Four uprights join a small robot's base plate to its top frame, two on each side. Please design them as one part for all four places; that makes eight a year.

Heights are from the top of the base plate, fore-and-aft distances from the axle's middle. The top frame's underside is at 291 mm. On each side, the front and rear posts are joined by three cross ties, 20 mm wide and 12 mm high, centred at heights 6, 50 and 285. The ties end 46 mm from the middle with an M4 thread in each end, and the lowest and highest are what bolts to the base and the top frame. The card rack's wall lies flat along the post's inner side and has 3.4 mm holes 38 mm from the middle at heights 101, 188 and 271. The wheel's disc turns 27 mm outside that wall.

The 14 kg robot is lifted by its top frame, sometimes by one side only. Screws and nuts must stay within reach of a hand tool.

Each post has to meet a tie on one face and the rack wall on another, and leave room for nuts. A channel does this as bought: 25 × 20 × 2 mm in 6063, sawn to 291 mm and drilled.

Its web faces away from the axle and takes the three tie screws in 4.5 mm holes. The ties slip between the legs, which are 21 mm apart for a 20 mm tie. One leg lies against the rack wall, and the open side faces the other post, so nuts can be put on from there. At 25 mm the channel clears the wheel by 2 mm.

Both legs carry the same 3.4 mm holes, 10 mm from the web's outer face, so one part fits all four corners. Lifted by one side, two posts share 14 × 9.81 = 137 N, which is slight for a section of about 120 mm².

Eight 14 mm holes in the web, 25 mm apart, save about 7 g and leave 5.5 mm at either side.

The part in build123d (millimetres):

```python
"""Post. It stands on the base plate's top at z = 0; the web's outer face is y = 0, 48 from the axle's middle, and the open side faces +y.

The heights in the constants count from the floor, and BASE_TOP is taken off them.
"""

from build123d import *

CLEAR = {2: 2.4, 3: 3.4, 4: 4.5, 5: 5.5, 6: 6.6, 10: 11}  # ISO 273 medium
BASE_Z = 80
BASE_T = 4
BASE_TOP = BASE_Z + BASE_T
FRAME_TOP = 375
POST_W = 25
POST_LEG = 20
POST_T = 2
POST_HOLE_D, POST_HOLE_Z, POST_SCREW_Z, POST_SCREW_IN = 14, range(165, 350, 25), (185, 272, 355), 10
TIE_H = 12
TIE_Z = (BASE_TOP + TIE_H / 2, 134, FRAME_TOP - TIE_H / 2)
X, Y, Z = Vector(1, 0, 0), Vector(0, 1, 0), Vector(0, 0, 1)
BELOW = (Align.CENTER, Align.CENTER, Align.MAX)
SIDES = (1, -1)


def at(point, axis=Z, x=None):
    """A place whose z points along axis."""
    return Location(Plane(point, x_dir=x, z_dir=axis))


def drilled(places, d, depth):
    with Locations(*places):
        Cylinder(d / 2, depth, align=BELOW, mode=Mode.SUBTRACT)


with BuildPart() as post:
    with BuildSketch():
        Rectangle(POST_W, POST_LEG, align=(Align.CENTER, Align.MIN))
        with Locations((0, POST_T)):
            Rectangle(POST_W - 2 * POST_T, POST_LEG, align=(Align.CENTER, Align.MIN), mode=Mode.SUBTRACT)
    extrude(amount=FRAME_TOP - BASE_TOP)
    drilled([at((0, 0, z - BASE_TOP), -Y) for z in POST_HOLE_Z], POST_HOLE_D, POST_T)
    drilled([at((0, 0, z - BASE_TOP), -Y) for z in TIE_Z], CLEAR[4], POST_T)
    drilled([at((s * POST_W / 2, POST_SCREW_IN, z - BASE_TOP), X * s) for s in SIDES for z in POST_SCREW_Z], CLEAR[3], POST_T)

result = post.part
```
